The part carries a walking robot's left lower leg from knee to ankle. Datum: knee axis in the leg's middle plane; x forward, y outward, z up.

- Knee drive: output face at y = 18, six M4 on radius 19, two 5 mm dowels 3 mm proud, 11 mm cable bore. Its 86 mm body lies inboard; the knee bends 0 to 165°.
- Cable: out of the knee drive's bore and down the outboard side to the upper ankle drive, held at z = -25 by a stuck-on clip 7 mm wide and 4.8 mm high, which lies flush in a groove.
- Two ankle drives, 60 mm diameter, 56 long, along y: one at x = 4, z = -88, output face y = -22; one at x = 19, z = -152, face y = 22. Each has a 46 mm pilot, a shoulder 8.5 mm behind the face, and six M3 on radius 26.3.
- Ankle pin: 8 mm, at z = -300, through a joint 18 mm wide.
- Covers, M3, (x, y, z): (32, 26.5, -62), (32, -18.5, -62), (37, ±18.5, -108), (22, ±18.5, -190), (4, ±16, -240).
- Loads: 120 N m at the knee, 2.1 kN at the pin.
- 1,000 a year.

Two pilot bores, a dowelled face and a pin bore have to agree in one piece, so I mill it from a block of 7075-T6.

The knee drive fills the inboard side, so only an 8.5 mm plate at y = 18 to 26.5 reaches the knee. Its 120 N m on radius 19 gives 3.2 kN on each dowel. Over 5 x 3 mm that is 210 MPa in bearing even if the screws' friction is ignored, which calls for the hard alloy.

Below z = -70 the body is 37 mm wide. Each ankle drive lies in a pocket that leaves a 5 mm ring for its screws. The upper pocket opens to the rear and the lower one to the front, so that material stays on one side of each.

At the ankle the frame narrows to 32 mm and forks round the joint with an 18.2 mm slot. Each cheek is 6.9 mm thick, so the pin presses with 2,100 / (2 x 6.9 x 8) = 19 MPa. A set screw keeps it in place.

The part in FreeCAD (millimetres):

```python
"""Left shin frame."""

import math
import FreeCAD as App
import Part
from FreeCAD import Vector

SHIN = 300
X, Y, Z = Vector(1, 0, 0), Vector(0, 1, 0), Vector(0, 0, 1)


def seat(origin, z):
    """A place whose Z points along z, which is level, and whose X points up."""
    return App.Placement(Vector(*origin), App.Rotation(Z, z.cross(Z), z, "ZXY"))


def polar(r, angle):
    return r * math.cos(math.radians(angle)), r * math.sin(math.radians(angle))


FAR = 400
CLEARANCE = {2: 2.4, 2.5: 2.9, 3: 3.4, 4: 4.5, 5: 5.5}
SUNK_HEAD = 2.24  # times the thread, ISO 10642
REAM = 0.02  # a dowel's hole is this much smaller where it is pressed in, and this much larger where it slides


def outline(*corners):
    """A polygon through corners (x, z), each rounded if it has a radius: (x, z, r)."""
    points = [Vector(c[0], 0, c[1]) for c in corners]
    spans = []
    arcs = []
    for i, corner in enumerate(corners):
        p = points[i]
        if len(corner) == 2:
            spans.append((p, p))
            continue
        r = corner[2]
        back = (points[i - 1] - p).normalize()
        ahead = (points[(i + 1) % len(points)] - p).normalize()
        half_turn = (math.pi - back.getAngle(ahead)) / 2
        inward = (back + ahead).normalize()
        a = p + back * (r * math.tan(half_turn))
        b = p + ahead * (r * math.tan(half_turn))
        middle = p + inward * (r / math.cos(half_turn) - r)
        spans.append((a, b))
        arcs.append((i, Part.Arc(a, middle, b).toShape()))
    arcs = dict(arcs)
    edges = []
    for i in range(len(spans)):
        if i in arcs:
            edges.append(arcs[i])
        edges.append(Part.LineSegment(spans[i][1], spans[(i + 1) % len(spans)][0]).toShape())
    return Part.Face(Part.Wire(edges))


def belt(*circles):
    """The outline of a belt laid anticlockwise round circles (x, z, r)."""
    def on_circle(circle, angle):
        u, v, r = circle
        return Vector(u + r * math.cos(angle), 0, v + r * math.sin(angle))

    following = circles[1:] + circles[:1]
    outs = []
    for (u0, v0, r0), (u1, v1, r1) in zip(circles, following):
        outs.append(math.atan2(v1 - v0, u1 - u0) - math.acos((r0 - r1) / math.hypot(u1 - u0, v1 - v0)))
    edges = []
    for c0, c1, out, after in zip(circles, following, outs, outs[1:] + outs[:1]):
        turn = (after - out) % (2 * math.pi)
        b = on_circle(c1, out)
        edges.append(Part.LineSegment(on_circle(c0, out), b).toShape())
        edges.append(Part.Arc(b, on_circle(c1, out + turn / 2), on_circle(c1, after)).toShape())
    return Part.Face(Part.Wire(edges))


def slot(a, b, width):
    return belt((*a, width / 2), (*b, width / 2))


def pad(start, end, face):
    """Extrudes a face in XZ between two stations on Y."""
    low, high = min(start, end), max(start, end)
    return face.translated(Y * low).extrude(Y * (high - low))


def slab(y0, y1, z0, z1):
    """A box right across the part in X."""
    return Part.makeBox(2 * FAR, abs(y1 - y0), z1 - z0, Vector(-FAR, min(y0, y1), z0))


def pegs(places, d, start, end):
    """A round of diameter d along Z of each place."""
    return [Part.makeCylinder(d / 2, abs(end - start), p.multVec(Z * min(start, end)), p.Rotation.multVec(Z)) for p in places]


def holes(places, d, depth):
    """A hole down from each place."""
    return pegs(places, d, 0, -depth)


def around(r, angles, z, on):
    return [on * App.Placement(Vector(*polar(r, a), z), App.Rotation()) for a in angles]


CLIPS = {"Large": (9, 7, 4.9), "Medium": (7, 4.8, 3.4), "Small": (4.2, 3.8, 2.4)}
COVER_SCREW = 3
COVER_TAP = 6.5
PIN = 8
SIX, STAR = (30, 90, 150, 210, 270, 330), (45, 90, 135, 225, 270, 315)
LARGE = dict(output=(4, 19, STAR), dowel=5, passage=11)
MEDIUM = dict(r=30, nose=23, z_shoulder=-8.5, plate=5, mount=(3, 26.3, SIX))


def countersunk(places, size, depth):
    r, head = CLEARANCE[size] / 2, size * SUNK_HEAD / 2
    cones = [Part.makeCone(r, head, head - r, p.multVec(Z * (r - head)), p.Rotation.multVec(Z)) for p in places]
    return cones + holes(places, CLEARANCE[size], depth)


def output_seat(d, at, thickness):
    """Screws, two dowels and the cable bore, in a plate that lies on the output flange."""
    size, r, angles = d["output"]
    return (countersunk(around(r, angles, thickness, at), size, thickness)
            + pegs(around(r, (0, 180), 0, at), d["dowel"] + REAM, 0, thickness)
            + pegs([at], d["passage"], 0, thickness))


def nose_seat(d, at):
    """The pilot bore and screw holes of a plate that lies on the nose ring's shoulder."""
    size, r, angles = d["mount"]
    z = d["z_shoulder"] + d["plate"]
    return (holes(around(0, (0,), z, at), 2 * d["nose"], d["plate"])
            + holes(around(r, angles, z, at), CLEARANCE[size], d["plate"]))


GROOVE = 7
BUSH_FLANGE = 1
END_PLAY = 0.1
PIN_LOCK = (3, 4)  # a set screw keeps each pin from working out of its light press


def pin_lock(centre, out):
    """Where a set screw bears on a pin."""
    return seat(Vector(*centre) + out * (PIN / 2), out)


KNEE_FACE = 18
KNEE_PLATE = 8.5
ANKLE_FACE = 22
KNEE_FLANGE = seat((0, KNEE_FACE, 0), Y)
SHIN_HALF, POST_HALF = ANKLE_FACE + MEDIUM["z_shoulder"] + MEDIUM["plate"], 16
ANKLE_DRIVES = {"upper": (4, -1, -88), "lower": (19, 1, -152)}
ANKLE_CROSS = 16
SHIN_LOCK = pin_lock((0, 12.5, -SHIN), X)
SHIN_SEATS = [seat((32, KNEE_FACE + KNEE_PLATE, -62), Y), seat((32, -SHIN_HALF, -62), -Y)] + [seat((37, SHIN_HALF * s, -108), Y * s) for s in (1, -1)]
GUARD_SEATS = [seat((x, half * s, z), Y * s) for s in (1, -1) for x, half, z in ((22, SHIN_HALF, -190), (4, POST_HALF, -240))]


def ankle_drive(which):
    x, s, z = ANKLE_DRIVES[which]
    return seat((x, ANKLE_FACE * s, z), Y * s)


gap, top = ANKLE_CROSS / 2 + BUSH_FLANGE + END_PLAY, KNEE_FACE + KNEE_PLATE
shape = outline((-27, 0), (-21, -50, 40), (-27, -88, 60), (-21, -170, 40), (-11, -225, 60), (-8.6, -276, 60), (-9.8, -SHIN), (10, -SHIN), (14, -235, 60), (51, -168, 30), (44, -70, 30), (27, 0))

frame = pad(-SHIN_HALF, top, shape)
for r, z in ((27, 0), (10, -SHIN)):
    frame = frame.fuse(Part.makeCylinder(r, top + SHIN_HALF, Vector(0, -SHIN_HALF, z), Y))
frame = frame.removeSplitter()

cuts = [slab(SHIN_HALF, top, -FAR, -70), slab(-SHIN_HALF, KNEE_FACE, -52, FAR)]
for s in (1, -1):
    cuts.append(slab(POST_HALF * s, SHIN_HALF * s, -FAR, -205))

fork = slab(-gap, gap, -FAR, -SHIN + 16)
fork_corners = [e for e in fork.Edges if e.Length > FAR and abs(e.CenterOfMass.z - (-SHIN + 16)) < 1e-6]
cuts.append(fork.makeFillet(4.5, fork_corners))

cuts.append(pad(-FAR, FAR, belt((3, -198, 9), (2, -224, 6))))
for which, (x, s, z) in ANKLE_DRIVES.items():
    cuts.append(pad(-top * s, (SHIN_HALF - MEDIUM["plate"]) * s, belt((x, z, MEDIUM["r"] + 0.5), (x + 45 * s, z, 12))))
    cuts += nose_seat(MEDIUM, ankle_drive(which))
cuts += output_seat(LARGE, KNEE_FLANGE, KNEE_PLATE)
cuts.append(pad(top - CLIPS["Medium"][1], top, slot((0, 0), (0, -40), GROOVE)))
cuts += holes([seat((0, POST_HALF, -SHIN), Y)], PIN - 0.02, 2 * POST_HALF)
cuts += pegs([SHIN_LOCK], PIN_LOCK[0], -2, 8)
cuts += holes(SHIN_SEATS + GUARD_SEATS, COVER_SCREW, COVER_TAP)

for tool in cuts:
    frame = frame.cut(tool)

result = frame.removeSplitter()
Part.show(result)
```
